Between the two end brackets of a small servo motor, 56 mm apart, a frame must hold the wound stator, centre both brackets and lead away about 46 W. From its front face, the stator's steel ring, 54.09 mm across and 50 mm long, starts at 3 mm and must stop there. A pin of 1.5 × 10 mm, half sunk in the ring's back at the bottom, fixes its angle. The brackets enter 2.5 mm with spigots of 52.97 mm in front and 53.97 mm behind. Four M3 tie screws run through at x ±26.3, y ±14. A lead clamp 12 mm wide rests on a flat 28.8 mm from the axis, over the last 4.5 mm of one side. The outside must stay within a 60 mm square and, on its diagonals, 30.5 mm from the axis. Torque peaks at 3.8 N·m, the frame reaches 95 °C, and 20,000 are needed yearly.

Almost everything here runs the full length, so the frame is sawn from a 6063-T6 extrusion. The die forms the outside, the 3.4 mm screw holes and the groove for the pin; only the ends and the bore are machined. An extrusion holds the groove's width only to about ±0.15 mm, so that with a close fit, 1.56 mm for a pin of 1.5 mm, many frames would jam on the pin. The groove is therefore 2 mm wide. That leaves 1.6 mm of wall behind it and lets the ring turn by less than 1° either way, which is taken up when the encoder is set.

The outside is a round of 29.6 mm radius, which keeps the diagonals free. Ribs on both sides hold the tie screws, with a shallow flat between them for the clamp. The wall is 2.6 mm at the top, 1.8 mm at the flats, 1.6 mm behind the pin's groove, and 1.1 mm between screw hole and bore.

The bore is 54 mm, so the frame is shrunk on hot with 0.09 mm of interference. Aluminium grows more than steel: at 95 °C the fit loses 11.6 × 10⁻⁶ × 54 × 75 = 0.047 mm, which leaves about 0.04 mm. The first 3 mm are bored to only 53 mm. That leaves a shoulder of 0.5 mm on which the stator stops, and it takes the front spigot.

The part in FreeCAD (millimetres):

```python
"""Stator frame. z runs to the rear from the motor's mounting face, so the frame's front face lies at z = 22; y is up."""

import math
import FreeCAD as App
import Part
from FreeCAD import Vector

FRAME_Z0 = 22
FRAME_Z1 = 78
BODY_R = 29.6
TIE_X, TIE_Y, RIB_R = 26.3, 14, 3.3
FLANK = 60  # the direction in which a rib's outer flank faces
FLAT_X, FLAT_HALF, FLAT_RAMP = 28.8, 8.2, 1.4  # the shallow flat between two ribs
EDGE = 0.3  # lead-in chamfers
TIE_HOLE = 3.4
STOP_BORE = 53  # the frame's front end is narrower: the stack stops on that shoulder
KEY_D = 1.5
KEY_PLAY = 0.5  # the extrusion holds the groove's width only to about 0.15 either way
KEY_TOOTH = 9
TEETH = 12
STATOR_OD = 54
STACK_Z0 = 25
PITCH = 360 / TEETH
TIE_POINTS = [(sx * TIE_X, sy * TIE_Y) for sx in (1, -1) for sy in (1, -1)]


def polar(radius, angle):
    return radius * math.cos(math.radians(angle)), radius * math.sin(math.radians(angle))


def section(points):
    """A half section for a revolve about z, from (radius, z) points."""
    return Part.Face(Part.makePolygon([Vector(r, 0, z) for r, z in points + points[:1]]))


def body_outline():
    """The section of the body."""
    flank = TIE_X * math.cos(math.radians(FLANK)) + TIE_Y * math.sin(math.radians(FLANK)) + RIB_R
    crease_angle = FLANK - math.degrees(math.acos(flank / BODY_R))
    rib_mid, crest = [(TIE_X + x, TIE_Y + y) for x, y in (polar(RIB_R, FLANK / 2), polar(RIB_R, FLANK))]
    points = [
        (FLAT_X, FLAT_HALF),
        (TIE_X + RIB_R, FLAT_HALF + FLAT_RAMP),
        (TIE_X + RIB_R, TIE_Y),
        rib_mid,
        crest,
        polar(BODY_R, crease_angle),
        polar(BODY_R, (crease_angle + 90) / 2),
        (0, BODY_R),
    ]
    edges = []
    for sx, sy in ((1, 1), (-1, 1), (-1, -1), (1, -1)):
        p = [Vector(sx * x, sy * y, 0) for x, y in points]
        quarter = [
            Part.makeLine(p[0], p[1]),
            Part.makeLine(p[1], p[2]),
            Part.Arc(p[2], p[3], p[4]).toShape(),
            Part.makeLine(p[4], p[5]),
            Part.Arc(p[5], p[6], p[7]).toShape(),
        ]
        if sx == sy:
            edges += quarter
        else:
            # this quarter runs from the y axis back to the flat
            edges += quarter[::-1]
            edges.append(Part.makeLine(p[0], Vector(p[0].x, -p[0].y, 0)))
    return Part.Face(Part.Wire(edges))


def key_groove():
    """The section of the groove for the stator's key."""
    inner, outer, half = STATOR_OD / 2 - KEY_D, STATOR_OD / 2, (KEY_D + KEY_PLAY) / 2
    a, b = Vector(inner, -half, 0), Vector(outer, -half, 0)
    c, d = Vector(outer, half, 0), Vector(inner, half, 0)
    groove = Part.Face(Part.Wire([
        Part.makeLine(a, b),
        Part.Arc(b, Vector(outer + half, 0, 0), c).toShape(),
        Part.makeLine(c, d),
        Part.makeLine(d, a),
    ]))
    return groove.rotated(Vector(0, 0, 0), Vector(0, 0, 1), KEY_TOOTH * PITCH)


bore, stop = STATOR_OD / 2, STOP_BORE / 2
base = Vector(0, 0, FRAME_Z0)
length = Vector(0, 0, FRAME_Z1 - FRAME_Z0)

frame = body_outline().translated(base).extrude(length)
hollow = section([(0, FRAME_Z0), (stop + EDGE, FRAME_Z0), (stop, FRAME_Z0 + EDGE), (stop, STACK_Z0), (bore, STACK_Z0), (bore, FRAME_Z1 - EDGE),
                  (bore + EDGE, FRAME_Z1), (0, FRAME_Z1)]).revolve(Vector(0, 0, 0), Vector(0, 0, 1), 360)
frame = frame.cut(hollow)
frame = frame.cut(key_groove().translated(base).extrude(length))
for x, y in TIE_POINTS:
    frame = frame.cut(Part.makeCylinder(TIE_HOLE / 2, FRAME_Z1 - FRAME_Z0, Vector(x, y, FRAME_Z0)))

result = frame
Part.show(result)
```
